Four of these hold the two shelves of a black, classically styled drinks cart apart; 12,000 are needed a year.

Heights are from the lower shelf's upper face, on the leg's axis.
- The upper shelf's underside is at 486 mm. It offers an M8 female thread, 13 mm deep, in a 16 mm metal flange that lies flush.
- The lower shelf is 18.6 mm thick with a 9 mm hole. Under it, a foot with an M8 female thread must be drawn up against the shelf.
- Nothing braces the frame. A 100 N push on the cart gives each leg 25 N sideways, with both ends held square to the shelves.
- The leg shares 275 N of total weight.
- Keep within 30 mm of the axis; a bottle holder stands beside it.
- It is unscrewed by hand for packing.

With no bracing, the ends do the work: 25 N × 243 mm = 6.1 Nm at each shelf. So the leg ends in full drums of 32 mm diameter, whose flat faces bear on the shelves and on the upper flange.

Beech, CNC turned with the grain along the axis, suits the style and the load. Between the drums run beads, balls and two long vases, the same from either end. The coves are open enough for a round tool. The thinnest neck is 19 mm. The worst stress is in the 21 mm neck near each end, where 25 N × 209 mm gives under 6 MPa, far below what beech bears.

Each end has a 6 mm pilot hole, 40 mm deep, for an M8 hanger bolt: wood thread in the leg, machine thread outside. That gives a stud at both ends with nothing to see, and the leg screws in by hand. Black lacquer finishes it.

CAD program (OpenSCAD, mm):

```openscad
// Leg.

$fn = 96;

LEG_L = 486;
// Rows of a turning: [z, radius, curve]; a positive curve bulges, a negative one is a hollow.
LEG_HALF = [
    [0, 0, 0], [1, 16, 1], [23, 16, 9], [34, 10.5, -3], [42, 10.5, -4], [57, 16, 18], [72, 10.5, -4], [81, 10.5, -4],
    [91, 15, 8], [103, 9.5, -6], [103, 9.5, -280], [175, 15, 180], [175, 15, 45], [198, 10, -4], [201, 10, -3.5],
    [211, 15, 8], [221, 10.5, -4], [228, 10.5, -4], [LEG_L / 2, 16, 18]
];
PILOT_D = 6;
PILOT_DEPTH = 40;

ARC_STEPS = 16;  // segments in each arc of the profile
eps = 0.01;

LEG = concat(
    LEG_HALF,
    [for (i = [len(LEG_HALF) - 2 : -1 : 0])
        [LEG_L - LEG_HALF[i][0], LEG_HALF[i][1], LEG_HALF[i][2]]]
);

// The centre of a row's arc.
function centre(row) = [row[1] - row[2], row[0]];

// The direction of the straight run that links the arcs of two rows like a belt.
function heading(a, b) =
    let (d = centre(b) - centre(a))
    atan2(d[1], d[0]) + asin((a[2] - b[2]) / norm(d));

// The arc of a row, between the directions of the runs before and after it.
function arc(row, from, to) = [
    for (k = [0 : ARC_STEPS])
        let (h = from + (to - from) * k / ARC_STEPS)
        centre(row) + row[2] * [sin(h), -cos(h)]
];

// The half profile of a turning, from rows that start and end on the axis.
module turning(rows) {
    last = len(rows) - 1;
    polygon(concat(
        [centre(rows[0])],
        [for (i = [1 : last - 1])
            each arc(rows[i], heading(rows[i - 1], rows[i]), heading(rows[i], rows[i + 1]))],
        [centre(rows[last])]
    ));
}

// The half profile of the room that a 118 degree drill leaves, from y = 0 upward.
module drilled(d, depth) {
    tip = depth + d / 2 / tan(59);
    polygon([[-eps, -eps], [d / 2, -eps], [d / 2, depth], [0, tip], [-eps, tip]]);
}

rotate_extrude()
    difference() {
        turning(LEG);
        drilled(PILOT_D, PILOT_DEPTH);
        translate([0, LEG_L])
            mirror([0, 1])
                drilled(PILOT_D, PILOT_DEPTH);
    }
```
